The customer's two fuel hoses plug into quick couplers at the side of a generator set, and this bulkhead holds both couplers above a skid rail with a flat top 100 mm wide. The couplers' axes are horizontal, 105 mm above the rail and 422 and 530 mm from the skid's rear end; each has an M16 × 1.5 thread that reaches 16 mm behind its shoulder and takes a lock nut 5 mm thick. A hand may push or pull a coupler with 200 N, a post of the control box ends at 360 mm from the same datum, diesel may drip on everything here, and 400 are needed a year.

One flat plate on edge is enough, welded along its foot to the rail. I cut it by laser from S235, with both holes in the same cut, and paint it with the skid.

The thread sets the greatest thickness: 16 mm less the 5 mm nut leaves 11 mm. I take 8 mm, so the nut is fully engaged with 3 mm to spare. The plate is also stiff at that thickness. Spread over the whole foot, a push of 200 N at 105 mm gives 200 × 105 / (216 × 8² / 6) = 9 MPa, and it moves the coupler by less than 0.1 mm.

The plate is 216 mm wide, so each coupler has 54 mm to the side edge, and it begins 8 mm in front of the post. It is 155 mm high, which leaves 50 mm above the couplers' axes. The holes are 16.5 mm for the M16 threads. The upper corners are rounded to 20 mm, since hands work here.

The model, in FreeCAD:

```python
"""Coupler plate. The origin is on the rail's top, in the middle of the plate's width, 476 mm from the skid's rear end; y = 0 is the face on which the couplers' shoulders lie."""

import FreeCAD as App
import Part
from FreeCAD import Vector

FAR = Vector(0, 1, 0)
COUPLER_PLATE_W = 216
COUPLER_PLATE_H = 155
COUPLER_PLATE_T = 8
COUPLER_X = 54
COUPLER_Z = 105

plate = Part.makeBox(COUPLER_PLATE_W, COUPLER_PLATE_T, COUPLER_PLATE_H, Vector(-COUPLER_PLATE_W / 2, 0, 0))
top_corners = [
    e for e in plate.Edges
    if abs(e.CenterOfMass.z - COUPLER_PLATE_H) < 0.01 and abs(e.CenterOfMass.y - COUPLER_PLATE_T / 2) < 0.01
]
plate = plate.makeFillet(20, top_corners)

for x in (-COUPLER_X, COUPLER_X):
    plate = plate.cut(Part.makeCylinder(16.5 / 2, COUPLER_PLATE_T, Vector(x, 0, COUPLER_Z), FAR))

result = plate
Part.show(result)
```
